Four 30 mm square steel posts carry the upper body of a robot, and each needs a foot that joins it to an 8 mm aluminium base plate. From a post's axis, the plate has M5 threads at 26 mm outward and 24 mm toward the robot's middle, at 26 mm outward and 18 mm away from the middle, and at 8 mm inward and 33 mm away from the middle; on the inward side of the front posts the plate offers only 26 mm before an opening begins. Left and right posts, and front and rear ones, are mirror images in the layout of these threads. A foot may be pulled up with 700 N when someone leans on the robot, and the yearly need is 160.

Since the four corners mirror each other, a flat plate with plain through-holes serves them all: turned over, it becomes the other hand. That makes 160 equal pieces a year from one cutting file.

It is laser-cut from 5 mm mild steel, which welds to the post, then tumbled and coated with the frame. The outline is 58 × 80 mm. It reaches only 21 mm inward, to stay on the plate, and 37 mm outward, where two of the screws sit 11 mm from the post's face; that leaves room for the weld and the screw heads.

The third screw is farthest out, 18 mm from the post. If it took all 700 N, the 12.6 N m over a 30 mm width of 5 mm plate (125 mm³) would give about 100 MPa, under half of yield.

The part in build123d (millimetres):

```python
"""Frame foot."""

from build123d import *

FOOT_T = 5
FOOT_OUTLINE, FOOT_SCREWS = [(-21, -36), (37, -36), (37, 26), (19, 44), (-21, 44)], [(26, -24), (26, 18), (-8, 33)]
METRIC = {3: (0.5, 2.5, 3.4), 4: (0.7, 3.3, 4.5), 5: (0.8, 4.2, 5.5), 6: (1, 5, 6.6), 8: (1.25, 6.8, 9), 10: (1.5, 8.5, 11)}


def disc(points, d, mode=Mode.SUBTRACT):
    """Circles in a sketch."""
    with Locations(*points):
        Circle(d / 2, mode=mode)


def rounded(points, r):
    """A polygon with round corners."""
    face = Face(Wire.make_polygon(points))
    face = face if face.normal_at().Z > 0 else Face(Wire.make_polygon(points[::-1]))
    return face.fillet_2d(r, face.vertices())


with BuildPart() as part:
    with BuildSketch():
        add(rounded(FOOT_OUTLINE, 5))
        disc(FOOT_SCREWS, METRIC[5][2])
    extrude(amount=FOOT_T)

result = part.part
```
